- The front of a toy robot's head, with lit eyes and mouth. Datum: midway between the ears at eye level, on the joint with the rear shell; y runs back, z up.
- Rear shell's outline: dome radius 47.5; band radius 53.5 from z 14 to −18; jaw radius 48.5 narrowing to 36 at z −74; ears 22 across at z −17, to x ±55.5, blended into the jaw by z −46.
- Eye lenses: 27 mm, with 16 mm stems 3.5 deep, facing 26° outward and 1.5° up.
- Three mouth lenses: 7 mm stems along y, at x 0 and ±17, z −58.5.
- Circuit board: 1.6 thick, rear face on the joint, 5.1 mm holes at x, z = (0, 31), (±31, −30). The rear shell's 2.9 mm screws enter there, 9.5 mm deep. Round each screw the rear shell has a 5 mm recess, 1.2 deep from the joint.
- A sounder sits behind z −45.
- On the joint: 8 mm lens stems 26° up, and a 20.1 mm square neck key at the chin.
- 20,000 a year.

All this detail has to leave the mould in one direction, so I draw everything along y and mould the shell in ABS with 2 mm walls.

The eyes are the awkward case, since they face 26° outward. Their holes still run along y, 16.1 mm across. In the slanted wall they come out about 18 mm long, which clears the tilted stems, and the 27 mm lenses cover the openings. No slides are needed.

Three posts serve both board and rear shell. A 6 mm shoulder stops the board 1.6 mm ahead of the joint, and a 4.8 mm tip passes through its hole and locates the other shell. The screw bores run from 2.5 mm at the mouth down to 1.8 mm, as draft.

Each mouth lens sits on a 14 mm bezel that gives it a flat seat on the curved jaw. Five slots, 1.3 mm wide, let the sound out under a nose with four ribs. A brow stands 1 mm proud. The shell is painted.

Left solid, three features would be far thicker than the 2 mm wall and leave sink marks in the painted face: the nose, up to 7.5 mm deep, the posts, 6.5 mm across ahead of their screws, and the bezels, 3.5 mm thick round their holes. So I core all three from behind. The nose's hollow follows its ribs and leaves 2 to 2.5 mm. The screw bores run on to the level of the shell's inner face, and their ends slant with it: flat ends would leave about 4 mm on one side. The bezels' holes open to 10 mm from 2 mm behind their seats, which leaves a 2 mm ring.

One weakness stays. Round their bores the posts' walls are 2.4 mm, twice the usual 60% of the shell's wall, because a 2.9 mm screw needs a 6 mm post. Faint marks may still show over the three posts, and the lead engineer must decide whether the painted face may have them.

The model, in build123d:

```python
"""Face shell."""

import functools
import math
from build123d import *

GAP = 0.05  # play for lens stems: added to the temple holes' radius and the mouth holes' diameter
LEAST_DRAFT = 0.6
DOME_R, VISOR_R, VISOR_TOP, VISOR_LOW, VISOR_Z, HEAD_WALL = 47.5, 53.5, 14, -18, -2, 2
JAW = ((48.5, -20), (41, -45), (36, -74))  # radius, height
CHIN_Z = JAW[-1][1]
BROW_R, BROW_STEP, JAW_SEAM = 32, 1, 0.68  # the seam runs round the jaw through the mouth, at that share of its height
NOSE_TOP, NOSE_LOW, NOSE_W, NOSE_RIBS, NOSE_RIB_H = (50, -19), (47.5, -41), 48, 4, 0.9  # the ridge's ends: ahead, height
NOSE_CORE = 2.5  # the nose's hollow lies this far behind its skin, along y: 2 mm square to the slanted sides
CHEEK, CHEEK_W = ((53, -17), (50.5, -28), (45.5, -35), (40, -46)), 18  # the blend from each ear down to the jaw: out, height
EYE_TURN = 26
EYE_RISE = 1.5
EYE_STEM = 16
STUD_PITCH = 17
STUD_Z = -58.5
STUD_STEM = 7
BEZEL_D = 14
BEZEL_CORE = 10  # the bezels' holes behind their seats
STUD_SEATS = ((-STUD_PITCH, -38), (0, -40.5), (STUD_PITCH, -38))
EAR_D, EAR_Z, EAR_X = 22, -17, 55.5
TEMPLE_RISE = 26
TEMPLE_STEM = 8
HEAD_SCREWS = ((0, 31), (31, -30), (-31, -30))
NECK_KEY = 20
BOARD_T = 1.6
X, Y, Z = Vector(1, 0, 0), Vector(0, 1, 0), Vector(0, 0, 1)
HIGH = (Align.CENTER, Align.CENTER, Align.MAX)


def cos(a):
    return math.cos(math.radians(a))


def sin(a):
    return math.sin(math.radians(a))


def tan(a):
    return math.tan(math.radians(a))


def post(diameter, z0, z1, draft=1):
    """A round boss or well with draft: it has that diameter at z0 and widens toward z1."""
    wide = diameter / 2 + abs(z1 - z0) * tan(draft)
    return Solid.make_cone(diameter / 2, wide, abs(z1 - z0), Plane((0, 0, z0), x_dir=X, z_dir=Z * (z1 - z0)))


@functools.cache
def skull(inset):
    """Dome, visor band, jaw and ears, that far inside the skin."""
    dome, visor = DOME_R - inset, VISOR_R - inset
    top, low = VISOR_TOP - inset * 0.8, VISOR_LOW + inset * 0.6
    on = lambda r, z, centre=0: (math.sqrt(r * r - (z - centre) ** 2), z)
    jaw = [(r - inset, z + lift) for (r, z), lift in zip(JAW, (0.6 * inset, 0, inset - 0.2))]
    with BuildPart() as part:
        with BuildSketch(Plane.YZ):
            with BuildLine():
                ThreePointArc((0, dome), on(dome, 35), on(dome, top + 1.5))
                Line(on(dome, top + 1.5), on(visor, top, VISOR_Z))
                seam = [on(visor, VISOR_Z + z, VISOR_Z) for z in (0, -1.6)]
                if inset:
                    ThreePointArc(on(visor, top, VISOR_Z), seam[0], on(visor, low, VISOR_Z))
                else:  # a fine groove runs round the band
                    ThreePointArc(on(visor, top, VISOR_Z), on(visor, top / 2, VISOR_Z), seam[0])
                    Polyline(seam[0], (visor - 0.5, VISOR_Z - 0.8), seam[1])
                    ThreePointArc(seam[1], on(visor, low / 2, VISOR_Z), on(visor, low, VISOR_Z))
                Line(on(visor, low, VISOR_Z), jaw[0])
                if inset:
                    ThreePointArc(*jaw)
                else:
                    side = Edge.make_three_point_arc(*jaw)
                    ThreePointArc(side @ 0, side @ 0.3, side @ (JAW_SEAM - 0.01))
                    Polyline(side @ (JAW_SEAM - 0.01), side @ JAW_SEAM - X * 0.35, side @ (JAW_SEAM + 0.01))
                    ThreePointArc(side @ (JAW_SEAM + 0.01), side @ 0.85, side @ 1)
                Polyline(jaw[2], (0, jaw[2][1]), (0, dome))
            make_face()
        revolve(axis=Axis.Z)
        with BuildSketch(Plane.XY.offset(EAR_Z)):
            r, x = EAR_D / 2 - inset, EAR_X - inset
            Polygon((-x, 0), (x, 0), (x - 0.8, r - 2.5), (x - 2.5, r), (2.5 - x, r), (0.8 - x, r - 2.5), align=None)
        revolve(axis=Axis((0, 0, EAR_Z), X))
        for x, z in CHEEK:
            with BuildSketch(Plane.XY.offset(z)):
                SlotOverall(2 * (x - 1.2 * inset), CHEEK_W - 2 * inset)
        loft()
        with BuildSketch(Plane.YZ):  # the chin rises from the shells' joint, as draft
            chin = CHIN_Z + inset
            Polygon((-VISOR_R, chin - 1), (VISOR_R, chin - 1), (VISOR_R, chin + VISOR_R * tan(1)), (0, chin), (-VISOR_R, chin + VISOR_R * tan(1)), align=None)
        extrude(amount=VISOR_R, both=True, mode=Mode.SUBTRACT)
    return part.part


def eye_plane(side):
    way = Vector(side * sin(EYE_TURN) * cos(EYE_RISE), -cos(EYE_TURN) * cos(EYE_RISE), sin(EYE_RISE))
    return Plane(Z * VISOR_Z + way * VISOR_R, x_dir=Z.cross(way), z_dir=way)


def temple_plane(side):
    way = Vector(side * cos(TEMPLE_RISE), 0, sin(TEMPLE_RISE))
    return Plane(way * DOME_R, x_dir=Y, z_dir=way)


def along_y(x, z, y=0):
    """A place on the head whose z points backward."""
    return Plane((x, y, z), x_dir=X, z_dir=Y)


def shell_openings():
    """The holes on the shells' joint: one at each temple, and a square one for the neck."""
    with BuildPart() as part:
        with Locations(temple_plane(-1), temple_plane(1)):
            Cylinder(TEMPLE_STEM / 2 + GAP, 8)
        with Locations((0, 0, CHIN_Z)):
            Box(NECK_KEY + 0.3, NECK_KEY + 0.3, 3 * HEAD_WALL)
    return part.part


def head_shell():
    """What both shells share, drawn as the front one."""
    with BuildPart() as part:
        add(skull(0))
        add(skull(HEAD_WALL), mode=Mode.SUBTRACT)
        Box(200, 100, 200, align=(Align.CENTER, Align.MIN, Align.CENTER), mode=Mode.SUBTRACT)
        add(shell_openings(), mode=Mode.SUBTRACT)
    return part.part


with BuildPart() as brow:
    Sphere(DOME_R + BROW_STEP, arc_size1=5, rotation=(0, 0, 90), align=None)
    with Locations(along_y(0, 0, -20)):
        Cone(BROW_R - 1.5, BROW_R + 1, 35, align=HIGH, mode=Mode.INTERSECT)
    add(skull(HEAD_WALL / 2), mode=Mode.SUBTRACT)
with BuildPart() as trim:  # a ribbed nose with broad wings, and the bezels of the mouth
    ridge = [Vector(NOSE_TOP) + (Vector(NOSE_LOW) - Vector(NOSE_TOP)) * k / (2 * NOSE_RIBS - 1) + X * NOSE_RIB_H * (k % 2) for k in range(2 * NOSE_RIBS)]
    for ahead, z, _ in (ridge[0] + Vector(-3, 2), *ridge, ridge[-1] + Vector(-8, -1.5)):
        with BuildSketch(Plane.XY.offset(z)) as section:
            Polygon((-NOSE_W / 2, -34), (0, -ahead), (NOSE_W / 2, -34), align=None)
            fillet(section.vertices().sort_by(Axis.Y)[0], 5)
    loft(ruled=True)
    for x, y in STUD_SEATS:
        with Locations(along_y(x, STUD_Z, y)):
            add(post(BEZEL_D, 0, 12))
    add(skull(HEAD_WALL / 2), mode=Mode.SUBTRACT)
with BuildPart() as hollow:  # cores the nose from behind; it follows the ribs, and stops 2 mm above the nose's underside
    for ahead, z, _ in (ridge[0] + Vector(0.5, 2), *ridge[1:-1], ridge[-1] + Vector(-0.3, 1.6), ridge[-1] + Vector(-8.3, 0.1)):
        with BuildSketch(Plane.XY.offset(z)) as section:
            Polygon((-NOSE_W / 2, NOSE_CORE - 34), (0, NOSE_CORE - ahead), (NOSE_W / 2, NOSE_CORE - 34), align=None)
            fillet(section.vertices().sort_by(Axis.Y)[0], 5)
    loft(ruled=True)
with BuildPart() as posts:  # screw posts, whose tips carry the board
    with Locations(*[along_y(x, z) for x, z in HEAD_SCREWS]):
        add(post(6, -BOARD_T, -45, LEAST_DRAFT))
        add(post(4.8, 1, -BOARD_T))
    add(skull(HEAD_WALL / 2), mode=Mode.INTERSECT)
with BuildPart() as bores:  # they take the screws, and core the posts as far as the shell's inner face
    with Locations(*[along_y(x, z) for x, z in HEAD_SCREWS]):
        add(post(1.75, -36, 1, LEAST_DRAFT))
    add(skull(HEAD_WALL), mode=Mode.INTERSECT)
with BuildPart() as part:
    add(head_shell())
    add([brow.part, trim.part, posts.part])
    add([hollow.part, bores.part], mode=Mode.SUBTRACT)
    with Locations(*[Plane(eye_plane(s).from_local_coords((0, 0, -1.6)), z_dir=Y) for s in (-1, 1)]):
        add(post(EYE_STEM + 0.1, -7, 7), mode=Mode.SUBTRACT)
    with Locations(*[along_y(x, STUD_Z, y) for x, y in STUD_SEATS]):
        add(post(STUD_STEM + GAP, -0.1, 12), mode=Mode.SUBTRACT)
        add(post(BEZEL_CORE, HEAD_WALL, 12), mode=Mode.SUBTRACT)
    with Locations(*[along_y(2.8 * k, -45, -41) for k in range(-2, 3)]):  # sound slots
        Box(1.3, 4.5, 10, mode=Mode.SUBTRACT)

result = part.part
```
